A round circuit board, 51.5 × 1.6 mm, carries 3.3 kV in a vacuum gauge. All live copper, on both faces, must be enclosed: 4 mm sideways, 1.5 mm over any end. Origin: board centre, underside.

Live:
- stem at (0, 0), up to z 2.5;
- module pin at (12, −6.5);
- two resistors on top, 7.2 × 3.4 × 1.3 mm, at (8, 0.4) along y and (2.2, 4.6) along x.

Also there:
- module, 29 × 11.5 × 6.5 mm, centred at (0, −10), 1 mm above the board; its four pins at x ±12, y −6.5 and −13.5 reach 0.9 mm below it;
- insulating sleeve, 11 mm across, hanging from the centre;
- 2 mm holes through the board at (12, −10) and (10.5, 7).

Keep clear: hexagon standoffs, 5.5 mm across flats, on a 43 mm circle at 15°, 135° and 255°; a connector from x 18.7 at y −6.3; an earth screw at (−21.5, 0).

Air trapped beside live copper would break down first, so the cover is epoxy poured under vacuum round the finished board.

Its outline is a polygon drawn round the live parts. The edge lies 6 mm from the module's live pin and more than 5 mm from both resistors. It is pulled in near the standoffs and stops 0.7 mm short of the connector.

Above the board the resin is 3.5 mm deep: 2.2 mm over the resistors and 2.6 mm over the stem. It closes the gap under the module and holds its foot, but leaves its top free. Below it is 3 mm deep, which puts 2.1 mm over the pin ends and encloses the sleeve's root.

The resin also fills the two holes, so the upper and lower halves are one piece through the board. The outline's corners are rounded 1.5 mm and the sides have 1° of draft, so that a soft tray and dam peel off.

CAD program (build123d, mm):

```python
"""Potting. Covers all that is at high voltage, on both sides of the board."""

from math import cos, radians, sin
from build123d import *

M2_CLEAR = 2.2
M3_CLEAR = 3.2
DRAFT = 1
POSTS = 3
POST_CIRCLE = 43
POST_START = 15
TAIL_HOLE = 1
TAIL_L = 2.5
BOARD_D = 51.5
BOARD_T = 1.6
MODULE, MODULE_Y, MODULE_LIFT = (29, 11.5, 6.5), -10, 1  # stands off the board, so that resin runs between its pins
MODULE_PINS = [(-12, 3.5), (-12, -3.5), (12, 3.5), (12, -3.5)]  # +12 V, earth, high voltage, return
LIMITERS, LIMITER = [((8, 0.4), 90), ((2.2, 4.6), 180)], (7.2, 3.4, 1.3)  # the anode's series resistors with their solder
RESIN_LINE = [(-15.5, -16.8), (16, -16.8), (18, -13), (18, -2), (15.5, 3), (15.5, 8), (11.5, 12), (-4, 12), (-8, 8), (-8, -3.2), (-15.5, -3.2)]
RESIN_BELOW, RESIN_ABOVE, RESIN_R = 3, 3.5, 1.5
RESIN_HOLES, RESIN_HOLE_D = [(12, MODULE_Y), (10.5, 7)], 2  # let it through the board
LINK_AT, LINK_WAYS, LINK_PITCH = (20, -6.3), 4, 2.54  # header and receptacle between the boards
LINK_PINS = [(0, ((LINK_WAYS - 1) / 2 - k) * LINK_PITCH) for k in range(LINK_WAYS)]
STEM_L = 4
SLEEVE_D = 11
SLEEVE_L = 13.5
SLEEVE_FLOOR = 1.5
STEM_HOLE = 2.2
EARTH_R = 21.5
UP, DOWN = (Align.CENTER, Align.CENTER, Align.MIN), (Align.CENTER, Align.CENTER, Align.MAX)


def on_circle(d, count, start):
    return [(d / 2 * cos(a), d / 2 * sin(a)) for a in (radians(start + 360 * k / count) for k in range(count))]


POST_AT = on_circle(POST_CIRCLE, POSTS, POST_START)


def make_hv_board():
    with BuildPart() as board:
        Cylinder(BOARD_D / 2, BOARD_T, align=UP)
        Hole(STEM_HOLE / 2)
        with Locations(*POST_AT):
            Hole(M3_CLEAR / 2)
        with Locations((-EARTH_R, 0)):
            Hole(M2_CLEAR / 2)
        with Locations(*RESIN_HOLES):
            Hole(RESIN_HOLE_D / 2)
        for at, pins in (((0, MODULE_Y), MODULE_PINS), (LINK_AT, LINK_PINS)):
            with Locations(at), Locations(*pins):
                Hole(TAIL_HOLE / 2)
    return board.part


def potted_parts():
    """What the resin is poured round; heights count from the board's underside."""
    with BuildPart() as deck:
        add(make_hv_board())
        with Locations((0, MODULE_Y, BOARD_T + MODULE_LIFT)):
            Box(*MODULE, align=UP)
            with Locations(*MODULE_PINS):
                Cylinder(TAIL_HOLE / 2, MODULE_LIFT + TAIL_L, align=DOWN)
        with Locations(*[Location((*at, BOARD_T), (0, 0, angle)) for at, angle in LIMITERS]):
            Box(*LIMITER, align=UP)
        Cylinder(SLEEVE_D / 2, SLEEVE_L, align=DOWN)
        Cylinder(STEM_HOLE / 2, STEM_L - SLEEVE_FLOOR, align=UP)
    return deck.part


with BuildPart() as potting:
    with BuildSketch() as outline:
        Polygon(*RESIN_LINE, align=None)
        fillet(outline.vertices(), RESIN_R)
    extrude(amount=BOARD_T + RESIN_ABOVE, taper=DRAFT)
    extrude(outline.sketch, amount=-RESIN_BELOW, taper=DRAFT)
    add(potted_parts(), mode=Mode.SUBTRACT)

result = potting.part
```
